This cross-wall in an RF generator's case holds two fans, which blow rearward over both faces of a cooled plate. Places are from the midline and mid-height, seen from the front; depths from the wall's front face.

- Side walls: 208 mm apart. Rails 32 to 40 mm up and down stand 6 mm inward. M3 screws enter through the walls 20 mm up and down, 8.5 mm deep.
- Covers: inner faces 42.5 mm up and down as far as 94 mm each side of the midline, then stepped in to 40 mm. Little air may run back.
- Cooled plate: starts 16 mm deep.
- Fans: 60 mm square, 57 mm bore, M4 screws on a 50 mm square, centred 2.5 and 66.5 mm right. Changed from in front.
- Two cover switches behind: M3 screws 73.1 mm left at 26.35 mm, and 50.9 mm left at 36.65 mm, up and down.
- Mains wires: 20 mm grommet, 87 left, 7 up.
- Fan and lamp leads: edge clip for a 10 x 9 mm notch, 34.5 right, on top; M3 tie mounts 12.5 and 56.5 right, 36 up.
- 800 a year.

The wall has to seal the case's section well enough that the fans' air goes on to the rear. I laser-cut it from 1.5 mm 5052 and bend a 14 mm flange at each side. The flanges take the wall screws and end 2 mm short of the cooled plate.

Its outline follows the case. The corners are notched to pass the rails with 1 mm to spare, and the middle 186 mm rises to 42 mm above and below mid-height. That leaves a gap of 0.5 mm at each cover.

The fan openings match the fans' 57 mm bore, with 7 mm of metal between them. All screws go into clinch nuts, so a fan comes off with a key from the front and nobody has to hold a nut behind.

The notch for the fan and lamp leads is open at the top edge. Leads can be laid in with their plugs already fitted. The mains wires cross at the far left, well away from them.

CAD program (OpenSCAD, mm):

```openscad
// Fan partition. The origin is on the front face, at the midline and mid-height;
// x points right as seen from the front, y down and z to the rear.

$fn = 96;
eps = 0.01;

WIDTH = 216;
HEIGHT = 88;
SIDE = WIDTH / 2;
MID = HEIGHT / 2;
SHEET = 1.5;
BEND_R = 1.5;
CLINCH_M3 = 4.2;  // holes for M3 and M4 nuts
CLINCH_M4 = 5.4;
OVAL_X = 34.5;
STEP = 2.5;
LEDGE = MID - STEP - SHEET;
WEB = 4;
PARTITION_FLANGE = 14;
PARTITION_NOTCH = [7, 9];
PARTITION_CREST = [93, 42];  // reaches into the step of each cover, so that the air doesn't run back
PARTITION_SCREWS = [[8.5, -20], [8.5, 20]];  // z, y
FAN_BORE = 57;
FAN_XS = [OVAL_X - 32, OVAL_X + 32];
FAN_HOLES = [for (x = [-25, 25], v = [-25, 25]) [x, v]];
FAN_SCREWS = [for (fan = FAN_XS, p = FAN_HOLES) [fan + p[0], p[1]]];
MAINS_GROMMET = 20;  // its bore passes the last ring lug beside five wires
MAINS_GROMMET_AT = [-87, 7];
SADDLE_NOTCH = [10, 9];
COVER_SWITCH_AT = [-62, 31.5];
COVER_SWITCH_HOLES = [[-11.1, -5.15], [11.1, 5.15]];
COVER_SWITCH_SCREWS = [for (s = [-1, 1], p = COVER_SWITCH_HOLES)
    [COVER_SWITCH_AT[0] + p[0], s * (COVER_SWITCH_AT[1] + p[1])]];
PLATE_SIDE = SIDE - WEB;
FAN_MOUNTS = [for (x = [-22, 22]) [OVAL_X + x, 36]];

module plate(length, width) {
    translate([-length / 2, -width / 2, 0])
        cube([length, width, SHEET]);
}

// Holes through the sheet.
module holes(d, at) {
    for (p = at)
        translate([p[0], p[1], -eps])
            cylinder(d = d, h = SHEET + 2 * eps);
}

module rounded_rectangle(length, width, r) {
    offset(r = r)
        square([length - 2 * r, width - 2 * r], center = true);
}

// Section of a sheet with a square bend at each side.
module channel(span, leg) {
    difference() {
        translate([0, leg])
            difference() {
                rounded_rectangle(span, 2 * leg, BEND_R + SHEET);
                rounded_rectangle(span - 2 * SHEET, 2 * (leg - SHEET), BEND_R);
            }
        translate([-span / 2 - eps, leg])
            square([span + 2 * eps, leg + eps]);
    }
}

module partition() {
    difference() {
        union() {
            rotate([90, 0, 0])
                linear_extrude(height = 2 * (LEDGE - PARTITION_NOTCH[1]), center = true)
                    channel(2 * PLATE_SIDE, PARTITION_FLANGE);
            plate(2 * (PLATE_SIDE - PARTITION_NOTCH[0]), 2 * LEDGE);
            plate(2 * PARTITION_CREST[0], 2 * PARTITION_CREST[1]);
        }

        // saddle notch, open at the crest
        translate([OVAL_X - SADDLE_NOTCH[0] / 2, -PARTITION_CREST[1] - eps, -eps])
            cube([SADDLE_NOTCH[0], SADDLE_NOTCH[1] + eps, SHEET + 2 * eps]);

        holes(FAN_BORE, [for (x = FAN_XS) [x, 0]]);
        holes(CLINCH_M4, FAN_SCREWS);
        holes(CLINCH_M3, COVER_SWITCH_SCREWS);
        holes(CLINCH_M3, [for (p = FAN_MOUNTS) [p[0], -p[1]]]);
        holes(MAINS_GROMMET, [[MAINS_GROMMET_AT[0], -MAINS_GROMMET_AT[1]]]);

        // screws through both flanges
        for (p = PARTITION_SCREWS)
            translate([0, p[1], p[0]])
                rotate([0, 90, 0])
                    cylinder(d = CLINCH_M3, h = 2 * (PLATE_SIDE + eps), center = true);
    }
}

partition();
```
